Background: this part holds a driven wheel's bearings in a swinging arm. Zero is the arm's outer face; outward is positive.

- Arm: 15 mm thick, hole 72.2 mm with a flat 35.1 mm from the axis.
- Caliper bracket: 5 mm thick, inner face at +24.5, hole 72.4 mm with a flat 35.2 mm from the axis, on the same side.
- Two taper roller bearings 35 × 62 × 18, backs of the cups at +7 and +15, opening away from each other. A cup's back is 50.5 mm inside.
- A seal 62 × 7 mm lies 1 mm beyond each bearing.
- A fixed tube ends at −21.5; turning rings begin at −20 and +42. Touch none of them.
- Loads: 16 kN on the outer bearing, 300 N m of braking.
- Cups must come out for repair. 200 a year.

Bearings and seals set the length: from −19 to +41, 60 mm, which stays 2.5 mm from the tube and 1 mm from each ring.

One bore of 61.965 mm takes cups and seals as press fits. A solid shoulder 8 mm wide stands between the cups. Its bore is 55 mm while the cup's back is 50.5 mm inside, so a drift can reach each cup and knock it out.

The outside is 72 mm at both necks and 82 mm between them. The two steps locate arm and bracket along the axis, and a flat on each neck, 35 mm from the axis, sets their angle. The necks have 5 mm of wall, and 4 mm at the flats. A 3 mm bevel on the 82 mm body makes the groove for the weld to the arm.

The part is turned from S355 hollow bar, which welds to its neighbours. Welding would pull finished seats out of round, so they are bored afterwards.

CAD program (OpenSCAD, mm):

```openscad
// Bearing housing. z = 0 is the end of the fixed tube and z points outward, so the arm's outer face is at z = 21.5.
// It ends short of the tube, so that it passes there as the arm swings.

$fn = 192;
eps = 0.01;

LEAD_IN = 0.5;
ARM_AT = 6.5;
ARM_T = 15;
ARM_WHEEL_D = 82;
WELD_GROOVE = 3;  // bevel under the weld to the arm
ARM_FACE_AT = ARM_AT + ARM_T;
BEARING_D = 62;
BEARING_W = 18;
// the cups stand on the two faces of the housing's shoulder
INBOARD_AT = 28.5;
SHOULDER_W = 8;
SHOULDER_D = 55;
OUTBOARD_AT = INBOARD_AT + SHOULDER_W;
SEAL_W = 7;
SEAL_GAP = 1;
HOUSING_D = ARM_WHEEL_D;
HOUSING_END_D = 72;
HOUSING_FLAT = 35;  // the flat clocks the housing in the arm and the bracket on the housing
HOUSING_BORE = BEARING_D - 0.035;  // P7, with a lead-in at each end
HOUSING_MOUTH = 0.8;
HOUSING_BACK_AT = INBOARD_AT - BEARING_W - SEAL_GAP - SEAL_W;
HOUSING_FRONT_AT = OUTBOARD_AT + BEARING_W + SEAL_GAP + SEAL_W;
BRACKET_AT = 46;

function point(corner) = [corner[0], corner[1]];
function toward(from, to, distance) = from + (to - from) / norm(to - from) * distance;

// A half section from its corners [r, z] or [r, z, chamfer].
function broken(corners) = [
    for (i = [0 : len(corners) - 1])
        let (n = len(corners),
             corner = corners[i],
             here = point(corner),
             before = point(corners[(i + n - 1) % n]),
             after = point(corners[(i + 1) % n]))
        each len(corner) == 2
            ? [here]
            : [toward(here, before, corner[2]), toward(here, after, corner[2])]
];

bore = HOUSING_BORE / 2;
shoulder = SHOULDER_D / 2;
end = HOUSING_END_D / 2;
body = HOUSING_D / 2;

module housing() {
    difference() {
        rotate_extrude()
            polygon(broken([
                [bore, HOUSING_BACK_AT, HOUSING_MOUTH],
                [end, HOUSING_BACK_AT, LEAD_IN],
                [end, ARM_FACE_AT],
                [body, ARM_FACE_AT, WELD_GROOVE],
                [body, BRACKET_AT],
                [end, BRACKET_AT],
                [end, HOUSING_FRONT_AT, LEAD_IN],
                [bore, HOUSING_FRONT_AT, HOUSING_MOUTH],
                [bore, OUTBOARD_AT],
                [shoulder, OUTBOARD_AT],
                [shoulder, INBOARD_AT],
                [bore, INBOARD_AT]
            ]));

        for (span = [[HOUSING_BACK_AT - eps, ARM_FACE_AT], [BRACKET_AT, HOUSING_FRONT_AT + eps]])
            translate([-HOUSING_FLAT - end, -HOUSING_D / 2, span[0]])
                cube([end, HOUSING_D, span[1] - span[0]]);
    }
}

housing();
```
